This rib holds the two skins of a drone's wing in shape 1,200 mm from the middle, where the chord is 228.5 mm. All distances run aft from the leading edge. A solid nose strip ends at 8 mm, and the web ahead of the aileron begins at 178.5 mm. The skins' inner faces are 15 mm apart at 8 mm, 25.5 mm at 91 mm and 12 mm at 178 mm. Spar caps 10 mm wide and 3 mm thick lie against both skins at 91.4 mm, joined by an upright web 3 mm thick. A second web, 2 mm thick, stands at 141.7 mm. Both webs come in from above after the ribs are in place. At 3.8 g the rib gathers about 55 N of lift from its share of skin. Each aircraft needs two, so 300 a year, for outdoor use.

With 55 N to pass from the skins to the spar, the rib needs shape more than strength. It is routed from 3 mm plywood, which gives the skins an edge wide enough to bond to.

The outline starts 8.5 mm behind the leading edge and ends at 178 mm, so it touches neither the nose strip nor the aileron's web.

Notches 10.7 mm wide let both spar caps run through unbroken. The two webs are half-lapped with the rib. A 3.5 mm slot for the spar web and a 2.5 mm slot for the light one are open at the top and reach the middle of the rib, so the webs drop in from above and stand upright for bonding.

Two rounded windows save weight where little load runs. One is 34 x 12.6 mm ahead of the spar, with about 6 mm of wood above and below. The other is 23 x 7.8 mm, between the webs.

The part in CadQuery (millimetres):

```python
"""Outer rib.

x aft from the tip of the drone's nose, with the wing's leading edge at x = 684.8; y up from the ground; the thickness is centred on z = 0.
"""

import math
import cadquery as cq

PLY, THIN = 3, 2  # frames, light ribs
WING_BACK = ((0, 0), (0, 0.06), (0.2, 0.115), (0.5, 0.1), (0.72, 0.056))
WING_BELLY = ((0, 0), (0, -0.02), (0.04, -0.0336), (0.1, -0.0315), (0.2, -0.028))
WING_FOIL = (WING_BACK, WING_BELLY, 2)
ROOT_X, WING_END_X = 134, 1435
WING = [(ROOT_X, 933, 294, 367), (WING_END_X, 909, 305, 198)]
WING_RIB_X = 1200
SPAR_AT, SPAR_CAP = 0.4, (10, 3)  # share of the chord, carbon cap
SKIN_WEB_AT = 0.62
WING_CABLE_AT = 0.52
NOSE_STRIP = 0.035
WEB_AT = 49


def sin(angle):
    return math.sin(math.radians(angle))


def cos(angle):
    return math.cos(math.radians(angle))


def spread(a, b, count):
    return [a + (b - a) * k / (count - 1) for k in range(count)]


def through(rows, s):
    """The row at station s, on curves that pass through the given rows and never overshoot them."""
    k = min(max(sum(r[0] <= s for r in rows) - 1, 0), len(rows) - 2)
    rate = lambda i: [(v - u) / (rows[i + 1][0] - rows[i][0]) for u, v in zip(rows[i][1:], rows[i + 1][1:])]
    slope = lambda i: [2 * p * q / (p + q) if p * q > 0 else 0 for p, q in zip(rate(max(i - 1, 0)), rate(min(i, len(rows) - 2)))]
    h = rows[k + 1][0] - rows[k][0]
    t = (s - rows[k][0]) / h
    if not 0 <= t <= 1:
        return [a + t * h * p for a, p in zip(rows[k][1:], rate(k))]
    return [(1 + 2 * t) * (1 - t) ** 2 * a + t * (1 - t) ** 2 * h * p + t * t * (3 - 2 * t) * b + t * t * (t - 1) * h * q
            for a, b, p, q in zip(rows[k][1:], rows[k + 1][1:], slope(k), slope(k + 1))]


def bezier(points, t):
    while len(points) > 1:
        points = [(a + (c - a) * t, b + (d - b) * t) for (a, b), (c, d) in zip(points, points[1:])]
    return points[0]


def foil_point(control, chord, grow, t):
    """On the curved part of one side of an aerofoil, grown outward: aft of the trailing edge, and up."""
    (u, h), (u0, h0), (u1, h1) = bezier(control, t), bezier(control[:-1], t), bezier(control[1:], t)
    out = grow * math.copysign(1, control[1][1]) / math.hypot(u1 - u0, h1 - h0)
    return ((u - 1) * chord - out * (h1 - h0), h * chord + out * (u1 - u0))


def foil_side(control, chord, grow, short=0.0):
    """One side of an aerofoil, from the leading edge to short of the trailing edge."""
    points = [foil_point(control, chord, grow, t) for t in spread(0, 1, 15)]
    (d, h), slope = points[-1], control[-1][1] / (1 - control[-1][0])
    step, rest = d - points[-2][0], -short - d
    ahead = [rest * t ** max(1, math.log(rest / step, 6)) for t in spread(0, 1, 7)[1:]]
    return points + [(d + a, h - slope * a) for a in ahead]


def on_station(station, point):
    (x, y, _), (d, h), angle = station, point, WING_FOIL[2]
    return (x + d * cos(angle) + h * sin(angle), y + h * cos(angle) - d * sin(angle))


def skin_point(station, side, d, grow):
    """On the back (side 1) or belly (-1) of a station, d aft of the trailing edge."""
    height = through(foil_side(WING_FOIL[side < 0], station[2], grow), d)[0]
    return on_station(station, (d, height))


def middle_point(station, d):
    (x0, y0), (x1, y1) = (skin_point(station, side, d, 0) for side in (1, -1))
    return ((x0 + x1) / 2, (y0 + y1) / 2)


def wing_at(x):
    """The trailing edge's place and the chord."""
    return through(WING, x)


def spar_point(station, side, inset=0.0, share=SPAR_AT):
    d = (share - 1) * station[2]
    return (station[0] + d, skin_point(station, side, d, -inset)[1])


def about(centre, size):
    return (centre - size / 2, centre + size / 2)


def window(x, y, r=0.0):
    block = cq.Workplane(origin=((x[0] + x[1]) / 2, (y[0] + y[1]) / 2, 0)).box(x[1] - x[0], y[1] - y[0], 2 * PLY)
    return block.edges("|Z").fillet(r) if r else block


def rib_blank(x, t, short, grow=-0.02):
    """What fits between two skins at both faces of a rib, behind the wing's leading edge."""
    inner, outer, nose = wing_at(x - t / 2), wing_at(x + t / 2), NOSE_STRIP + 0.001
    station = (*wing_at(x)[:2], outer[2] - abs(outer[0] - inner[0]))
    grow -= abs(outer[1] - inner[1]) / 2
    back, belly = ([on_station(station, p) for p in foil_side(side, station[2], grow, 12)] for side in WING_FOIL[:2])
    belly = belly[::-1]
    return (
        cq.Workplane("XY")
        .spline(back, parameters=list(range(len(back))))
        .lineTo(*belly[0])
        .spline(belly[1:], includeCurrent=True, parameters=list(range(len(belly))))
        .close()
        .extrude(t / 2, both=True)
        .intersect(window((station[0] - (1 - nose) * station[2], station[0] - short), (200, 500)))
    )


def cap_notches(station):
    top, bottom = (spar_point(station, side, SPAR_CAP[1] + 0.35) for side in (1, -1))
    return [window(about(top[0], SPAR_CAP[0] + 0.7), span) for span in ((top[1], top[1] + 9), (bottom[1] - 9, bottom[1]))]


def half_lap(station, share, t):
    """In a rib, from its top, for a web."""
    top, bottom = (spar_point(station, side, 0, share) for side in (1, -1))
    return window(about(top[0], t + 0.5), ((top[1] + bottom[1]) / 2 - 0.1, top[1] + 3))


station = wing_at(WING_RIB_X)
chord = station[2]
holes = [*cap_notches(station), half_lap(station, SPAR_AT, PLY), half_lap(station, SKIN_WEB_AT, THIN)]

# Where the leads pass a wing rib.
lead = middle_point(station, (WING_CABLE_AT - 1) * chord)
holes.append(window(about(lead[0], 0.1 * chord), about(lead[1], 0.034 * chord), 0.014 * chord))

eye = middle_point(station, -0.77 * chord)
holes.append(window(about(eye[0], 0.15 * chord), about(eye[1], 0.055 * chord), 0.025 * chord))

result = rib_blank(WING_RIB_X, PLY, WEB_AT + 1.5)
for hole in holes:
    result = result.cut(hole)
```
